Needed: the upright of a folding cart, four to a cart, 2,000 a year. It swings up from the lower shelf and holds the upper one.

Heights are from the pivot axis. The foot stands in a bracket 31.9 mm wide, whose cheeks reach up to 59 and whose stop reaches up to 40. It turns on a 7.95 mm sleeve. Two 9.9 mm lock buttons come out through its sides, parallel to the pivot, at 30. Both ends are closed by plastic plugs with 3 mm heads, whose outer faces are at −16 and 735. The top one has a 29.48 mm band, 6 mm long, to be pressed in.

The head enters a 31.9 mm socket from 689 upward, and a 6 mm pin locks it from one side at 718. Both fits should have about 0.2 mm of play.

Worst load: 100 N sideways, 726 above the pivot, in the folding direction, with 180 N down. Folded, a neighbouring post's axis lies 45 mm to the side. Outdoor use.

Bending decides the section. At the top of the stop the moment is 100 N × 686 mm = 69 N·m. A 32 × 1.5 mm tube of 6063-T6, turned to 31.7 mm there, has a section modulus of 937 mm³, so it sees 73 MPa, well below yield. The lock holes lie on the neutral axis for this load. Folded beside its neighbour, the tube leaves 13 mm.

Stock tube varies too much for 0.2 mm of play, so both ends are turned to 31.7 mm: 75 mm at the foot, which clears the cheeks, and 45 mm at the head, which covers the socket. The head is also bored to 29.4 mm for 7 mm, giving the plug's band 0.08 mm of interference.

The tube is 745 mm long, from −13 to 732, which leaves room for the plugs' heads. Pivot and lock holes, 8 and 10 mm, go right through. The 6.5 mm catch hole pierces one wall only. It is sawn, turned, drilled in a jig and anodised.

The part in FreeCAD (millimetres):

```python
"""Post."""

import FreeCAD as App
import Part
from FreeCAD import Vector

PLUNGER_PIN = 6
POST_D = 32
POST_WALL = 1.5
LOCK_R = 30
POST_L, TAIL, CAP, PIVOT_D = 735, 16, 3, 8  # from the pivot
SPIGOT_D = 31.7
SPIGOT_L = (75, 45)
CATCH_Z = POST_L - 17
KNURL_L = 6
POST_BORE = POST_D - 2 * POST_WALL
PLUG_SEAT = 29.4
LOCK_D = 10
CATCH_D = PLUNGER_PIN + 0.5


def turned(outline):
    """A solid of revolution about z, from (radius, z) points."""
    points = [Vector(r, 0, z) for r, z in outline]
    face = Part.Face(Part.makePolygon(points + points[:1]))
    return face.revolve(Vector(0, 0, 0), Vector(0, 0, 1), 360)


def cross_hole(z, d, start=-POST_D):
    """A hole along y through a post, from start toward +y."""
    return Part.makeCylinder(d / 2, POST_D - start, Vector(0, start, z), Vector(0, 1, 0))


HEAD_BORE = [(PLUG_SEAT / 2, 0), (PLUG_SEAT / 2, KNURL_L + 1), (POST_BORE / 2, KNURL_L + 1.5)]  # radius, distance from the end


def spigot(length):
    """A turned end of the tube, as (radius, distance from the end) points."""
    return [(SPIGOT_D / 2, 0), (SPIGOT_D / 2, length), (POST_D / 2, length + 0.5)]


(low, high), (foot, head), bore = (CAP - TAIL, POST_L - CAP), SPIGOT_L, POST_BORE / 2
post = turned([(bore, low), *[(r, low + z) for r, z in spigot(foot)], *[(r, high - z) for r, z in spigot(head)[::-1] + HEAD_BORE]])
post = post.cut(cross_hole(0, PIVOT_D))
post = post.cut(cross_hole(LOCK_R, LOCK_D))
post = post.cut(cross_hole(CATCH_Z, CATCH_D, 0))

result = post
Part.show(result)
```
